Background: a double-acting air cylinder, 32 mm bore, 25.4 mm stroke, up to 10.3 bar. The piston drives a rod toward the front. Lengths run from the piston's front face.

It must take:
- two U-cups, 24 x 32 x 3.25 mm;
- a split wear band, 32 x 29 x 4 mm;
- a magnet ring in two halves, 28.5 x 22.5 x 2.5 mm, which must not escape;
- the rod: 15.8 mm body with a 3/8-24 stud reaching depth 18.8, sealed by an O-ring 10 x 1.5.

It must live with:
- a urethane ring, 22 to 29.5 mm across, that stops the front face with 2.7 kN. Air must still reach the whole face;
- an air hole that begins at 16.3 when the piston is fully back. It may overrun by 0.7 mm, and no seal may reach the hole;
- at most 20 mm of length.

Rod joint: 8 N m. 1,500 a year.

I turn it from 6061-T6; all grooves, the rod's pilot and the thread come from one chucking, so they run true. The body is 31.7 mm, so the band carries it and metal stays off the bore.

The order is seal, band, seal. The magnet lies in a deeper groove under the band, which closes over it and rests on a ledge each side. The rear seal's groove ends at 15.5, so even a 0.7 mm overrun leaves it just short of the air hole.

The front land is 2 mm thick. The 2.7 kN blow bends it at about 60 MPa, or 120 at the air slot. A slot 3 mm wide and 0.6 deep crosses the face and lets air past the stop ring.

The skirt is 16.6 mm long, and a 24 mm hub adds 2.5 mm of thread without touching the bore. Two 3 mm holes in the hub take a face spanner for the 8 N m.

The model, in FreeCAD:

```python
"""Piston."""

import math
import FreeCAD as App
import Part
from FreeCAD import Vector

UNF_3_8_D = 9.53  # 3/8-24 UNF
DRILL_POINT = 140
SINK = 0.3  # countersink beyond a thread's major diameter, a side
EDGE = 0.3  # broken edges
BORE = 32  # H8, once it is hard anodised and polished
ROD_D = 15.88
SQUEEZED = 1.2
PISTON_D = BORE - 0.3
FRONT_LAND, REAR_LAND, PISTON_RIB = 2, 1.1, 1.2  # the front land strikes the extend bumper
AIR_SLOT_W, AIR_SLOT_DEPTH = 3, 0.6  # lets air past the bumper onto the whole face
CUP_ID = 24
CUP_SLOT = 3.5
BAND_T = 1.5
BAND_SLOT = 4.1
BAND_PLAY = 0.1
BAND_ROOT_D = BORE - BAND_PLAY - 2 * BAND_T  # the band rides on a ledge each side of the magnet
MAGNET_ID = 22.5
MAGNET_SLOT = 2.65
SKIRT_L = FRONT_LAND + 2 * (CUP_SLOT + PISTON_RIB) + BAND_SLOT + REAR_LAND
HUB_D, HUB_L = 24, 2.5  # lengthens the thread for the rod
PISTON_L = SKIRT_L + HUB_L
CUP_AT = (FRONT_LAND, SKIRT_L - REAR_LAND - CUP_SLOT)
BAND_AT = FRONT_LAND + CUP_SLOT + PISTON_RIB
MAGNET_AT = BAND_AT + (BAND_SLOT - MAGNET_SLOT) / 2
ROD_SEAT_DEPTH = 1.8
ROD_ORING_RECESS_D = 13.7
PIN_HOLE_D, PIN_HOLE_DEPTH, PIN_HOLE_PITCH = 3, 3.5, 16.5  # for a face spanner


def point_length(d):
    """Length of a drill's point."""
    return d / 2 / math.tan(math.radians(DRILL_POINT / 2))


def turned(outline):
    """A solid of revolution about z from (diameter, z) corners."""
    points = [Vector(d / 2, 0, z) for d, z in outline]
    face = Part.Face(Part.makePolygon(points + points[:1]))
    return face.revolve(Vector(0, 0, 0), Vector(0, 0, 1), 360)


def groove(body, root_d, outer_d, start, width):
    """Cuts a square groove about z."""
    base = Vector(0, 0, start)
    ring = Part.makeCylinder(outer_d / 2, width, base).cut(Part.makeCylinder(root_d / 2, width, base))
    return body.cut(ring)


piston = turned([(0, 0), (PISTON_D - 2 * EDGE, 0), (PISTON_D, EDGE), (PISTON_D, SKIRT_L - EDGE),
                 (PISTON_D - 2 * EDGE, SKIRT_L), (HUB_D, SKIRT_L), (HUB_D, PISTON_L - EDGE),
                 (HUB_D - 2 * EDGE, PISTON_L), (0, PISTON_L)])
for start in CUP_AT:
    piston = groove(piston, CUP_ID, BORE, start, CUP_SLOT)
piston = groove(piston, BAND_ROOT_D, BORE, BAND_AT, BAND_SLOT)
piston = groove(piston, MAGNET_ID, BORE, MAGNET_AT, MAGNET_SLOT)
# From the front: the rod's pilot, O-ring recess, thread
oring_floor = ROD_SEAT_DEPTH + SQUEEZED
piston = piston.cut(turned([(0, 0), (ROD_D + 2 * EDGE, 0), (ROD_D, EDGE), (ROD_D, ROD_SEAT_DEPTH), (ROD_ORING_RECESS_D, ROD_SEAT_DEPTH),
                            (ROD_ORING_RECESS_D, oring_floor), (UNF_3_8_D, oring_floor), (UNF_3_8_D, PISTON_L - SINK),
                            (UNF_3_8_D + 2 * SINK, PISTON_L), (0, PISTON_L)]))
piston = piston.cut(Part.makeBox(BORE, AIR_SLOT_W, AIR_SLOT_DEPTH, Vector(-BORE / 2, -AIR_SLOT_W / 2, 0)))
pin_hole = turned([(0, 0), (PIN_HOLE_D, 0), (PIN_HOLE_D, -PIN_HOLE_DEPTH), (0, -PIN_HOLE_DEPTH - point_length(PIN_HOLE_D))])
for side in (-1, 1):
    piston = piston.cut(pin_hole.translated(Vector(side * PIN_HOLE_PITCH / 2, 0, PISTON_L)))

result = piston.removeSplitter()
Part.show(result)
```
